- Stiffens the top edge of a wide sheet-metal front cover, and joins it to the cover's side walls.
- Datum: the front plate's back face, on the machine's centre line, level with the floor of a notch in the plate's top edge.
- Front plate: 2 mm steel. Its top edge runs level from 400 left to 400 right at height 0, rises in straight lines to 125 at 522 each side, then runs level outward.
- Side walls: 2 mm steel, with inner faces 958 from the centre.
- A moving cable crosses the notch's level behind the plate. Its nearest surface is 103 back; keep 10 clear.
- The cover rides on a frame that starts and stops all day.
- 40 a year.

The edge needs a shelf behind it that follows the notch. One strip of 2 mm S235 does this, laser-cut and folded with four bends of about 46 degrees. Its ends meet the side walls at 958. A single strip has no joints at the notch's corners, where separate pieces would have to be fitted and ground.

The strip is 85 mm deep. That turns the limp top edge of the front plate into an angle section and still leaves 18 mm to the moving cable.

Its thickness matches the front plate and the side walls, so the welds heat both sides alike. The inside bend radius is 3 mm. The top surface follows the plate's outline to within 0.5 mm at the bends, and the whole is powder coated after welding.

The model, in build123d:

```python
"""Nose rim. The brief's datum lies at (0, -1311, 3640); x runs across the machine, y to the back and z up."""

from build123d import *

NOSE_Y = (-1313, -993)
NOSE_X = (905, 960)
NOSE_Z = (3293, 3765)
NOSE_SHEET = 2
NOTCH_X, NOTCH_Z, RIM = (400, 522), 3640, 85
BEND = 1.5  # inside radius, in thicknesses
WAYS = {"x": Vector(1, 0, 0), "y": Vector(0, 1, 0), "z": Vector(0, 0, 1)}


def level(axis, at):
    """The sketch plane square to an axis. Its coordinates are (y, z), (x, z) or (x, y)."""
    return {"x": Plane.YZ.offset(at), "y": Plane.XZ.offset(-at), "z": Plane.XY.offset(at)}[axis]


def outline(points):
    """A polygon; a third number rounds that corner."""
    with BuildSketch() as sketch:
        Polygon(*[p[:2] for p in points], align=None)
        for u, v, r in (p for p in points if len(p) > 2 and p[2]):
            fillet(sketch.vertices().sort_by_distance((u, v, 0))[0], r)
    return sketch.sketch


def plate(axis, span, points, mode=Mode.ADD):
    extrude(level(axis, min(span)) * outline(points), abs(span[1] - span[0]), dir=WAYS[axis], mode=mode)


def fold_section(path, t, r):
    """The section of a folded sheet, whose thickness lies to the left of the path."""
    points = [Vector(*p) for p in path]
    lefts = [Vector(p.Y - q.Y, q.X - p.X).normalized() for p, q in zip(points, points[1:])]
    near, far = [], []
    for p, before, after in zip(points, [lefts[0], *lefts], [*lefts, lefts[-1]]):
        q, turn = p + (before + after) * (t / (1 + before.dot(after))), before.cross(after).Z
        radii = (0, 0) if abs(turn) < 1e-9 else (r + t, r) if turn > 0 else (r, r + t)
        near.append((p.X, p.Y, radii[0]))
        far.append((q.X, q.Y, radii[1]))
    return near + far[::-1]


def folded(axis, span, path, t, r=None):
    plate(axis, span, fold_section(path, t, r or BEND * t))


NOSE_SPAN = (NOSE_Y[0] + NOSE_SHEET, NOSE_Y[1])

half = [(NOSE_X[1] - NOSE_SHEET, NOSE_Z[1]), (NOTCH_X[1], NOSE_Z[1]), (NOTCH_X[0], NOTCH_Z)]
with BuildPart() as p:
    folded("y", (NOSE_SPAN[0], NOSE_SPAN[0] + RIM), half + [(-x, z) for x, z in half[::-1]], NOSE_SHEET)

result = p.part
```
